A gripper closes two fingers round a drink can 61 mm in diameter. Each finger is turned by its own servo, and this part links the two.

Take the servo's axis as origin, u outward and v forward, with the jaw closed on the can.
- Horn face 20.5 mm above mid-height, with four M2 threads on a 16 mm circle; below, a 7.8 mm pivot that reaches from 19.5 to 22.5 mm from mid-height.
- The finger's root, 2 mm thick with four 2.2 mm holes on a 16 mm square, lies flat at u = 25, centred on v = 15.5. Its screws are driven from outside.
- The can's centre comes to u = −11.3, v = 52.8. It should find a rest here, besides the finger.
- The servo's flank is 16 mm from the axis, and the jaw turns 70°: it opens 55° from where the finger's root is parallel to that flank, and closes 15° past it. On the can it stands 8.5° past.

The finger presses with 11 N at a 54 mm lever. The same part must fit left and right: 200 a year.

The finger's seat lies ahead of the axis, so the fork's web is offset 15.5 mm while its cheeks stay centred on the servo. It is folded from 1.5 mm 5052, with 41 mm between the cheeks. Both have the 8 mm pivot hole and the horn holes, so turning the part over changes its hand.

The cheeks run tangentially from a 12 mm radius at the pivot to the web. Their shoulder goes back 19 mm from the web's face, which puts its front corner 30.6 mm from the can's centre. A can of 30.5 mm radius comes to rest there when the finger draws it in.

The web has 3.6 mm holes for self-clinching M2 nuts, because the servo blocks the inside. M2 × 6 screws through the finger end at u = 21 mm, and still clear the servo's flank by 1.5 mm with the jaw wide open. The web's rear edge comes closest: 23.5 cos 55° + 3.5 sin 55° = 16.35 mm from the axis, so 0.35 mm clear. That is too little. A web folded 0.3 mm too near the axis takes 0.17 mm of it and the play at the pivot 0.1 mm; the screws' play of 0.1 mm in the horn holes, 8 mm from the axis, lets the jaw stand 0.7° too wide, which takes 0.22 mm. Together that is 0.49 mm, so the web can strike the flank. Its inner rear edge must get a 0.8 mm bevel at 45°, which is not drawn yet: 24.3 cos 55° + 3.5 sin 55° = 16.8 mm, so 0.8 mm clear. Each cheek also has a window and one spare hole.

The part in CadQuery (millimetres):

```python
"""Jaw fork."""

import math
import cadquery as cq

SHEET = 1.5
BEND_R = 1.5
FOLD = BEND_R + SHEET  # from a web's outer face to the flat of its flange
CORNER_R = 1
M2_HOLE = 2.2
SQUARE = 16  # the finger is screwed to the web by four M2 on this square
M2_CLINCH_HOLE = 3.6
HORN_Z = 20.5
HORN_PCD = 16
FORK_W, FORK_SPAN = 24, 2 * (HORN_Z + SHEET)
ANGLED_REACH, ANGLED_OFFSET, ANGLED_SHOULDER, ANGLED_CLOCK = 25, 15.5, 19, 45
PIVOT_HOLE = 8
WINDOW_L, WINDOW_W, WINDOW_AT = 4.6, 8, 6.9
JAW_SPARE = (10.5, 13.7)
BOTH = (1, -1)
SQUARE_HOLES = [(a * SQUARE / 2, b * SQUARE / 2) for a in BOTH for b in BOTH]


def channel(span, depth, width):
    """A folded channel: the web's outer face on x = 0, flanges toward -x, span over their outer faces."""
    outer = (
        cq.Workplane("XY")
        .box(depth, width, span, centered=(False, True, True))
        .edges("|Y and >X")
        .fillet(FOLD)
    )
    inner = (
        cq.Workplane("XY")
        .box(depth - SHEET, width, span - 2 * SHEET, centered=(False, True, True))
        .edges("|Y and >X")
        .fillet(BEND_R)
    )
    return outer.cut(inner).translate((-depth, 0, 0))


def cheek(reach, offset, spares):
    """A fork's cheek up to the outer face of its web, with pivot hole, horn holes, window and spare holes."""
    half, root = FORK_W / 2, reach - FOLD
    corners = [(root, offset - half), (reach - ANGLED_SHOULDER, offset + half)]
    start, end = [
        math.atan2(y, x) + k * math.acos(half / math.hypot(x, y))
        for (x, y), k in zip(corners, (-1, 1))
    ]
    touch = [
        (half * math.cos(a), half * math.sin(a))
        for a in (start, end, (start + end) / 2 + math.pi)
    ]
    window = (
        cq.Workplane("XY")
        .box(WINDOW_L, WINDOW_W, 2 * FORK_SPAN)
        .edges("|Z")
        .fillet(CORNER_R / 2)
        .translate((reach - WINDOW_AT, offset, 0))
    )
    return (
        cq.Workplane("XY")
        .moveTo(*touch[0])
        .lineTo(*corners[0])
        .lineTo(reach, offset - half)
        .lineTo(reach, offset + half)
        .lineTo(*corners[1])
        .lineTo(*touch[1])
        .threePointArc(touch[2], touch[0])
        .close()
        .pushPoints([(0, 0)])
        .circle(PIVOT_HOLE / 2)
        .polarArray(HORN_PCD / 2, ANGLED_CLOCK, 360, 4)
        .circle(M2_HOLE / 2)
        .pushPoints(spares)
        .circle(M2_HOLE / 2)
        .extrude(FORK_SPAN, both=True)
        .cut(window)
    )


JAW = (ANGLED_REACH, ANGLED_OFFSET, [JAW_SPARE], M2_CLINCH_HOLE)


def fork(reach, offset, spares, web_hole):
    """Spans an AX-12 from its horn (4 x M2 on a 16 circle) to its idler bush; both cheeks are alike, so it serves left and right."""
    square_holes = (
        cq.Workplane("YZ", origin=(reach, offset, 0))
        .pushPoints(SQUARE_HOLES)
        .circle(web_hole / 2)
        .extrude(-SHEET)
    )
    return (
        channel(FORK_SPAN, reach + FORK_W, 2 * (offset + FORK_W))
        .translate((reach, 0, 0))
        .intersect(cheek(reach, offset, spares))
        .cut(square_holes)
    )


result = fork(*JAW)
```
